Close the top and rear of a plug-in rectifier and let 6 litres of air a second out at the rear.

Datum: mid-width (x), rear edge (y) and underside (z) of its case, an open steel channel 262 mm long and 41.5 high. Its walls are 104.5 apart inside, but about 101 at the rear end. Both have countersunk M3 holes at y 14, 116 and 196.5, z 35. A ledge at z 40.7 supports the front edge.

Parts inside reach z 39. At the front, a fan 40 mm square and 28 deep, centred on x 17, reaches z 41. At the rear, mains copper lies at z 5.6; keep 2.5 away.

A 3 mm key pin in the bay hangs down to z 38 and comes to rest at x 35, y 22. When the rectifier is pulled out, its handle must stop at x −29, y 239, z 34.2 to 35.7, pushing toward +x with about 50 N.

No opening may pass a 12.5 mm ball. 4,000 a year.

One sheet can be cover, outlet grille and handle stop. It is 0.8 mm galvanised steel, punched on a turret and folded, so 4,000 a year need no dedicated die.

The top lies between the case's walls and stays within the 41.5 mm height. Its underside at 40.7 mm clears the tallest parts by 1.7 mm, but the fan stands higher, so the sheet is cut away over it. Six tabs fold down inside the walls. Each has a drawn M3 collar, since 0.8 mm alone would hold fewer than two turns; the collar gives 3.6.

The rear folds down into a grille of 70 hexagons, 4.5 mm across flats, about 1,230 mm² in all. It ends at z 9, 3.4 mm above the mains copper, and is narrowed to 100.3 mm to pass between the turned-in walls. A slot 4 mm wide lets the key pin in.

The handle meets the edge of a lanced tab. Pushed along its 12 mm width, the tab sees only 50 N x 5.8 mm / 19 mm³ = 15 MPa.

The model, in CadQuery:

```python
"""Rectifier lid."""

import math

import cadquery as cq

SIDES = (1, -1)
SHEET, BEND_R, RELIEF = 1, 1, 1
COLLAR_H = 1  # with the 0.8 mm sheet, 3.6 turns of M3, which strip at a little under twice the screw's preload
PIN_D = 3
LEAD_IN = 1.8
VENT_AF = 4.5
VENT_PITCH_X = 4.8
VENT_PITCH_Z = 5.7
SLOT_PLAY = 0.3
KEY_PIN = (35, 22)
RECT_W = 106.5
RECT_H = 41.5
CASE_L = 262
LID_T, LID_TAB_W, LID_SCREW_Z, LID_REAR_Z = 0.8, 12, 35, 9
LID_TAB_Y = (14, 116, 196.5)  # the last lies midway between two bulk capacitors
LID_VENTS = (-45.6, 20, 22, 4)
FAN_X = 17
FAN_SIZE = 40
FAN_L = 28
PIVOT = (-48, 267)
HANDLE_SWING = 30
TAIL_X = (-51, -44)
STOP_W, STOP_H, CHEEK_CORNER = 12, 7, (TAIL_X[1], 236)


def span(middle, size):
    return middle - size / 2, middle + size / 2


def block(xs, ys, zs):
    size = [b - a for a, b in (xs, ys, zs)]
    return cq.Workplane("XY").box(*size, centered=False).translate((xs[0], ys[0], zs[0]))


def vent_columns(first, columns, middle, rows):
    """The middles of hexagon vents, in columns of rows - 1 and rows in turn."""
    points = []
    for k in range(columns):
        count = rows - 1 + k % 2
        points += [(first + k * VENT_PITCH_X, middle + (j - (count - 1) / 2) * VENT_PITCH_Z) for j in range(count)]
    return points


def handle_stop():
    """The middle of the opening that the stop leaves in the sheet. The stop hangs from its rear edge,
    and a cheek of the open handle meets the stop's -x edge."""
    dx, dy = CHEEK_CORNER[0] - PIVOT[0], CHEEK_CORNER[1] - PIVOT[1]
    a = math.radians(HANDLE_SWING)
    return (
        PIVOT[0] + dx * math.cos(a) - dy * math.sin(a) + STOP_W / 2,
        PIVOT[1] + dx * math.sin(a) + dy * math.cos(a),
    )


half, corner = RECT_W / 2 - SHEET, BEND_R + LID_T
grille = half - LEAD_IN - SLOT_PLAY
under = RECT_H - LID_T
sheet_z = (under, RECT_H)

# the flat sheet, with room for the fan and relief beside the tabs
lid = (
    block((-grille, grille), (corner, LID_TAB_Y[0]), sheet_z)
    .union(block((-half, half), (LID_TAB_Y[0], CASE_L), sheet_z))
    .cut(block(span(FAN_X, FAN_SIZE + 1), (CASE_L - FAN_L - 3, CASE_L), sheet_z))
)
notches = (
    cq.Workplane("XY", origin=(0, 0, under))
    .pushPoints([(s * half, y) for s in SIDES for y in LID_TAB_Y])
    .rect(2 * (corner + RELIEF), LID_TAB_W + 2 * RELIEF)
    .extrude(LID_T)
)
lid = lid.cut(notches)

# side tabs, bent down in pairs
tab_end = LID_SCREW_Z - 5
for y in LID_TAB_Y:
    ys = span(y, LID_TAB_W)
    outside = block((-half, half), ys, (tab_end, RECT_H)).edges("|Y and >Z").fillet(corner)
    inside = block((LID_T - half, half - LID_T), ys, (tab_end, under)).edges("|Y and >Z").fillet(BEND_R)
    lid = lid.union(outside.cut(inside))

# drawn and tapped collars
screws = [(y, LID_SCREW_Z) for y in LID_TAB_Y]
for s in SIDES:
    lid = lid.union(
        cq.Workplane("YZ", origin=(s * half, 0, 0))
        .pushPoints(screws)
        .circle((3 + LID_T) / 2)
        .extrude(-s * (LID_T + COLLAR_H))
    )
lid = lid.cut(cq.Workplane("YZ").pushPoints(screws).circle(3 / 2).extrude(half, both=True))

# rear wall with its vents
rear = (
    cq.Workplane("YZ")
    .moveTo(0, LID_REAR_Z)
    .lineTo(0, RECT_H - corner)
    .tangentArcPoint((corner, RECT_H), relative=False)
    .lineTo(2 * corner, RECT_H)
    .lineTo(2 * corner, under)
    .lineTo(corner, under)
    .tangentArcPoint((LID_T, RECT_H - corner), relative=False)
    .lineTo(LID_T, LID_REAR_Z)
    .close()
    .extrude(grille, both=True)
)
vents = (
    cq.Workplane("XZ")
    .pushPoints(vent_columns(*LID_VENTS))
    .polygon(6, VENT_AF / math.cos(math.pi / 6))
    .extrude(-LID_T)
)
lid = lid.union(rear).cut(vents)

lid = lid.cut(block(span(KEY_PIN[0], PIN_D + 1), (0, KEY_PIN[1] + PIN_D), (RECT_H - 5, RECT_H)))  # way for the bay's key pin

# a tab lanced from the sheet to stop the handle
stop_x, stop_y = handle_stop()
lid = lid.cut(block(span(stop_x, STOP_W), span(stop_y, STOP_H), sheet_z)).union(
    block(span(stop_x, STOP_W), span(stop_y - STOP_H / 2, LID_T), (RECT_H - LID_T / 2 - STOP_H, RECT_H))
)

result = lid
```
